- Joins a robot arm's upright base joint to its level shoulder joint. Origin: where the axes cross; z up, x along the level axis.
- Base joint, below: output Ø109.9, flat face at z = -110, sixteen M5 threads on Ø100 (first at 11.25° from x), Ø5 dowel at x = 50. An O-ring round the output at z = -118 needs a Ø110 bore. A Ø41 hub with cables rises through the middle. The fixed base ends at z = -120.
- Shoulder drive: enters from -x. Register Ø169.9, seated at x = -91; twelve M6 screws on Ø158 (first at 15° from z) reach 14 mm past the seat. Its Ø131 body runs back to x = 2, plus plugs. A lip seal needs a Ø170 bore at x = -148.
- The upper arm turns past x = -149.
- Loads: 375 N m steady and 700 N m peak about x; 390 N m peak about z.
- The drive sheds about 105 W into this part.
- Fitters must reach screws and plugs inside. Hosed down, IP67.
- 300 a year.

Two large bores at right angles, joined by a closed curved shell that also has to carry off heat: that is a hollow aluminium casting. At 300 a year it is sand cast in A356 round one core, heat treated to T6, and milled at the joints.

The wall is 7 mm. The drive's seat is a 22 mm deep web tied into the wall, with a 16 mm tapped ring behind the seat face, so the M6 screws have their full 14 mm of thread. A second web backs the lip seal.

The floor over the base joint is 9 mm thick under the screw heads. At 700 N m the worst of its sixteen screws sees 2 × 700 / (16 × 0.05) = 1,750 N.

The top corner opposite both joints is cut off at 45°. One opening then gives access to the floor screws before the drive goes in, and to the drive's plugs afterwards. Eight M4 threads round it hold a cover, each within 110 mm of the next. Two of them stand at the upper end, at x = -91, y = ±47, z = 121, in lugs like the others: without them some 300 mm of rim there would go without a screw, which is too far for a moulded cover on a gasket to keep IP67. The cover's designer is asked for two more screw holes there, for M4 × 12, to match. Each flank also has a pad with two M4 threads and an M16 port, and notches at both seams mark zero.

The model, in CadQuery:

```python
"""Shoulder."""

import math
import cadquery as cq

SHOULDER_HEIGHT = 440
J1_SEAM = 320
J2_SEAM = 148
SEAM_GAP = 1
DOWEL_FIT = 0.02  # so tight in the output flange, and so loose in the link
LEAD_IN = 0.5
PITCH = {2.5: 0.45, 3: 0.5, 4: 0.7, 5: 0.8, 6: 1, 8: 1.25, 16: 1.5}
TAP_DRILL = {2.5: 2.05, 3: 2.5, 4: 3.3, 5: 4.2, 6: 5, 8: 6.8, 16: 14.5}
CLEARANCE = {2.5: 2.9, 3: 3.4, 4: 4.5, 5: 5.5, 6: 6.6}
HEAD = {2.5: 4.5, 3: 5.5, 4: 7, 5: 8.5, 6: 10}  # ISO 4762
DRILL_POINT = 118
COLUMN_D = 200
SHOULDER_ROWS = ((-100, -119, 100, -119, 100, 2), (-100, -114, 109, -93, 100, 2), (-100, -109, 144, -15, 109, 2),
                 (-101, -106, 153, 109, 119, 2.1), (-105, -105, 86, 160, 123, 2.1), (-112, -105, -65, 170, 118, 2.1),
                 (-130, -105, -123, 132, 108, 2), (-148, -105, -148, 105, 105, 2))
SHOULDER_WALL = 7
SEAL_WEB, WEB_FILLET = 6, 3  # cast web behind a seam seal
FAR = 400


def polar(r, angle):
    return r * math.cos(math.radians(angle)), r * math.sin(math.radians(angle))


class Cover:
    """A cap cut from a link's skin by a slanted plane; its screws stand at (along the slant, +-across)."""

    def __init__(self, slant, offset, screws, thread):
        c, s = polar(1, slant)
        self.plane = cq.Plane((c * offset, 0, s * offset), (-s, 0, c), (c, 0, s))
        self.spots = [(t, side * y) for t, y in screws for side in (1, -1)]
        self.middle = (screws[0][0] + screws[-1][0]) / 2
        self.thread = thread
        self.boss_d = 3 * thread
        self.tap_depth = 2 * thread + 1
        self.lug_depth = 3 * thread + 2


SHOULDER_COVER = Cover(45, 21, ((-112, 54), (-22, 111), (76, 108), (150, 47)), 4)
LUG_REACH = 22
PAD_LENGTH, PAD_WIDTH, PAD_PITCH, PAD_DRAFT, PAD_ROOT = 36, 14, 22, 5, 22
PAD_THREAD, PAD_TAP = 4, 5
SHOULDER_PAD = (-133, 114, 15, 90)  # x, top, z, turn
SHOULDER_PORT = (-112, 116, 41)  # x, top, z
PORT_BOSS_D = 26
PORT_THREAD = 16
PORT_DEPTH = 19
MARK_D, MARK_DEPTH, MARK_BITE = 3, 6, 0.5


class Size:
    """One size of joint module. Z is its axis, 0 at the seam, and the output looks toward +Z."""

    gear_screws, output_screws = 12, 16

    def __init__(self, gear_d, gear_circle, gear_ring, output_d, output_circle, output_proud, screw, gear_screw_length,
                 dowel, seam_seal, wall, seat_ring, seat_bore, flange, link_flange, link_hole):
        self.gear_d = gear_d  # hat-type strain wave unit with its crossed roller bearing
        self.gear_circle = gear_circle
        self.gear_ring = gear_ring
        self.output_d = output_d
        self.output_circle = output_circle
        self.screw = screw
        self.gear_screw_length = gear_screw_length
        self.dowel = dowel
        self.seam_seal = seam_seal
        self.wall = wall  # motor housing flange
        self.seat_ring = seat_ring  # tapped ring of the casting
        self.seat_bore = seat_bore
        self.link_hole = link_hole

        gear_front = -(seam_seal + screw + 2)
        self.seat = gear_front - gear_ring - wall
        self.flange_face = gear_front + output_proud + flange
        self.link_back = self.flange_face + link_flange
        self.spot_d = output_circle + HEAD[screw] + 3


SIZE_40 = Size(gear_d=170, gear_circle=158, gear_ring=33, output_d=135, output_circle=122, output_proud=20,
               screw=6, gear_screw_length=55, dowel=5, seam_seal=8, wall=8, seat_ring=16, seat_bore=140,
               flange=10, link_flange=10, link_hole=90)
SIZE_32 = Size(gear_d=142, gear_circle=132, gear_ring=28, output_d=110, output_circle=100, output_proud=16,
               screw=5, gear_screw_length=45, dowel=5, seam_seal=7, wall=6, seat_ring=12, seat_bore=116,
               flange=8, link_flange=9, link_hole=72)
SPOT_FACE = 2  # depth of the spot face under a link's bolts
SPOT_CUTTER = 4

# joint faces of the link, with their X in the link's plane of symmetry
J1_IN_SHOULDER = cq.Plane((0, 0, J1_SEAM - SHOULDER_HEIGHT), (1, 0, 0), (0, 0, 1))
J2_IN_SHOULDER = cq.Plane((-J2_SEAM, 0, 0), (0, 0, 1), (-1, 0, 0))


def flanks(x, top, z, turn=0):
    """The same place on both flanks of a link, looking outward."""
    c, s = polar(1, turn)
    return [cq.Plane((x, side * top, z), (c, 0, -s), (0, side, 0)) for side in (1, -1)]


def turned(points):
    """A body of revolution about Z from corners (diameter, z)."""
    return cq.Workplane("XZ").polyline([(d / 2, z) for d, z in points]).close().revolve().val()


def rod(plane, d, z0, z1, spots=((0, 0),)):
    return cq.Workplane(plane).workplane(offset=z0).pushPoints(spots).circle(d / 2).extrude(z1 - z0)


def drilled_depth(thread, depth):
    return depth + math.ceil(3 * PITCH[thread])


def tapped(spots, thread, depth):
    """Blind tapped holes that go down from the spots of a workplane."""
    core, floor = TAP_DRILL[thread], -drilled_depth(thread, depth)
    point = core / 2 / math.tan(math.radians(DRILL_POINT / 2))
    hole = turned([(0, 0), (0, floor - point), (core, floor), (core, -depth), (thread, -depth), (thread, 0)])
    return spots.eachpoint(lambda loc: hole.moved(loc), True)


def steered(rows, u):
    """The row at u, 0 to 1, on the cubic B-spline whose control rows are given."""
    spans = len(rows) - 3
    knots = [0] * 3 + [k / spans for k in range(spans + 1)] + [1] * 3
    first = min(int(u * spans), spans - 1)
    near = [list(row) for row in rows[first:first + 4]]
    for level in (1, 2, 3):
        for k in range(3, level - 1, -1):
            share = (u - knots[first + k]) / (knots[first + k + 4 - level] - knots[first + k])
            near[k] = [a + (b - a) * share for a, b in zip(near[k - 1], near[k])]
    return near[3]


def link_section(rows, u, wall):
    """One section of a bent tube, drawn in by wall."""
    row, before, after = steered(rows, u), steered(rows, max(u - 0.01, 0)), steered(rows, min(u + 0.01, 1))
    edges = [cq.Vector(row[k], 0, row[k + 1]) for k in (0, 2)]
    inward = [cq.Vector(after[k + 1] - before[k + 1], 0, before[k] - after[k]).normalized() for k in (0, 2)]
    hand = math.copysign(wall, (edges[1] - edges[0]).dot(inward[0] + inward[1]))
    inner, outer = edges[0] + inward[0] * hand, edges[1] - inward[1] * hand
    middle, reach = (inner + outer) * 0.5, (outer - inner) * 0.5
    width, fullness, quarters = cq.Vector(0, row[4] - wall, 0), row[5], []
    for a, b in ((reach, width), (width, reach * -1), (reach * -1, width * -1), (width * -1, reach)):
        points = [middle + (a * c + b * s) * (1 / (abs(c) ** fullness + abs(s) ** fullness) ** (1 / fullness))
                  for c, s in (polar(1, 15 * k) for k in range(7))]
        quarters.append(cq.Edge.makeSpline(points, tangents=[b * (math.pi / 12), a * (-math.pi / 12)],
                                           parameters=list(range(7)), scale=False))
    return cq.Wire.assembleEdges(quarters)


def skin(rows, wall=0):
    """A link's outer body, or with wall the room in it."""
    count = 4 * (len(rows) - 3)
    return cq.Workplane(obj=cq.Solid.makeLoft([link_section(rows, k / count, wall) for k in range(count + 1)]))


def beyond(cover):
    """All that lies on a cover's side of its seam."""
    return rod(cover.plane, FAR, 0, FAR / 2, [(cover.middle, 0)])


def lugs(cover, z0, z1):
    """A boss round each cover screw, run out into the wall."""
    places = [cq.Location((t, y, 0), (0, 0, 1), math.degrees(math.atan2(2 * y, t - cover.middle)))
              * cq.Location((LUG_REACH / 2, 0, 0)) for t, y in cover.spots]
    return (
        cq.Workplane(cover.plane)
        .workplane(offset=z0)
        .pushPoints(places)
        .slot2D(LUG_REACH + cover.boss_d, cover.boss_d)
        .extrude(z1 - z0)
    )


def pad(place):
    inward = cq.Plane(place.origin, place.xDir, place.zDir * -1)
    return cq.Workplane(inward).slot2D(PAD_LENGTH, PAD_WIDTH).extrude(PAD_ROOT, taper=-PAD_DRAFT)


def port_boss(place):
    flare = 2 * PAD_ROOT * math.tan(math.radians(PAD_DRAFT))
    boss = turned([(0, 0), (0, -PAD_ROOT), (PORT_BOSS_D + flare, -PAD_ROOT), (PORT_BOSS_D, 0)])
    return boss.moved(cq.Location(place))


PAD_SPOTS = ((PAD_PITCH / 2, 0), (-PAD_PITCH / 2, 0))


def zero_mark(plane, d, z0, z1):
    """The notch at a seam that a joint's zero is read by."""
    return rod(plane, MARK_D, z0, z1, [(0, MARK_BITE - d / 2)])


def seat_bore(plane, s):
    """The bore that takes a module and its seam seal."""
    bore = turned([(0, 0), (0, s.seat), (s.gear_d, s.seat), (s.gear_d, -LEAD_IN), (s.gear_d + 2 * LEAD_IN, 0)])
    return bore.moved(cq.Location(plane))


def seat_tap_depth(s):
    depth = s.gear_screw_length - s.gear_ring - s.wall + 2
    return depth if depth < s.seat_ring else s.seat_ring + 3


def seat_holes(plane, s):
    spots = (
        cq.Workplane(plane)
        .workplane(offset=s.seat)
        .polarArray(s.gear_circle / 2, 180 / s.gear_screws, 360, s.gear_screws)
    )
    return tapped(spots, s.screw, seat_tap_depth(s))


def seat_way(plane, s):
    return rod(plane, s.seat_bore, s.seat + 1, s.seat - s.seat_ring - 4)


def link_socket(plane, s):
    """The recess that takes a module's output flange, the cable hole, and the spot face for the bolts."""
    mouth, top = s.output_d + 2 * LEAD_IN, s.link_back + SPOT_CUTTER
    socket = turned([(0, SEAM_GAP), (mouth, SEAM_GAP), (s.output_d, SEAM_GAP + LEAD_IN), (s.output_d, s.flange_face), (s.link_hole, s.flange_face),
                     (s.link_hole, s.link_back), (s.spot_d, s.link_back), (s.spot_d, top), (0, top)])
    return socket.moved(cq.Location(plane))


def link_bolt_holes(plane, s):
    spots = [polar(s.output_circle / 2, (180 + k * 360) / s.output_screws) for k in range(s.output_screws)]
    return rod(plane, CLEARANCE[s.screw], s.flange_face, s.link_back, spots)


def link_dowel_hole(plane, s):
    return rod(plane, s.dowel + DOWEL_FIT, s.flange_face, s.link_back, [(s.output_circle / 2, 0)])


def shoulder_body():
    body = skin(SHOULDER_ROWS)
    for place in flanks(*SHOULDER_PAD):
        body = body.union(pad(place))
    for place in flanks(*SHOULDER_PORT):
        body = body.union(port_boss(place))
    return body


def shoulder_room():
    """The room in the casting, less the webs that cross it; each runs into the wall with a fillet."""
    s = SIZE_40
    ring_front, ring_back = s.seat + SEAL_WEB, s.seat - s.seat_ring
    room = (
        skin(SHOULDER_ROWS, SHOULDER_WALL)
        .cut(rod(J1_IN_SHOULDER, 2 * SIZE_32.gear_d, -FAR / 10, SIZE_32.link_back + SPOT_FACE))
        .faces("<Z").edges().fillet(WEB_FILLET)
        # two cast webs hold a module: one at the seal, one at the screws
        .cut(rod(J2_IN_SHOULDER, FAR, -s.seam_seal - SEAL_WEB, FAR / 10))
        .faces("<X").edges().fillet(WEB_FILLET)
        .cut(rod(J2_IN_SHOULDER, FAR, ring_back, ring_front))
    )
    for z in (ring_front, ring_back):
        room = (
            room.faces("|X")
            .filter(lambda f: abs(f.Center().x + J2_SEAM + z) < 0.01)
            .edges()
            .fillet(WEB_FILLET)
        )
    return room.cut(lugs(SHOULDER_COVER, -SHOULDER_COVER.lug_depth, PAD_ROOT))


shoulder = (
    shoulder_body()
    .cut(beyond(SHOULDER_COVER))
    .cut(shoulder_room())
    .cut(seat_way(J2_IN_SHOULDER, SIZE_40))
    .cut(seat_bore(J2_IN_SHOULDER, SIZE_40))
    .cut(link_socket(J1_IN_SHOULDER, SIZE_32))
    .cut(seat_holes(J2_IN_SHOULDER, SIZE_40))
    .cut(link_bolt_holes(J1_IN_SHOULDER, SIZE_32))
    .cut(link_dowel_hole(J1_IN_SHOULDER, SIZE_32))
    .cut(tapped(cq.Workplane(SHOULDER_COVER.plane).pushPoints(SHOULDER_COVER.spots), SHOULDER_COVER.thread, SHOULDER_COVER.tap_depth))
)
for place in flanks(*SHOULDER_PAD):
    shoulder = shoulder.cut(tapped(cq.Workplane(place).pushPoints(PAD_SPOTS), PAD_THREAD, PAD_TAP))
for place in flanks(*SHOULDER_PORT):
    shoulder = shoulder.cut(rod(place, PORT_THREAD, 0, -PORT_DEPTH))

result = (
    shoulder
    .cut(zero_mark(J1_IN_SHOULDER, COLUMN_D, 0, SEAM_GAP + MARK_DEPTH))
    .cut(zero_mark(J2_IN_SHOULDER, 2 * SHOULDER_ROWS[-1][4], 1, -MARK_DEPTH))
)
```
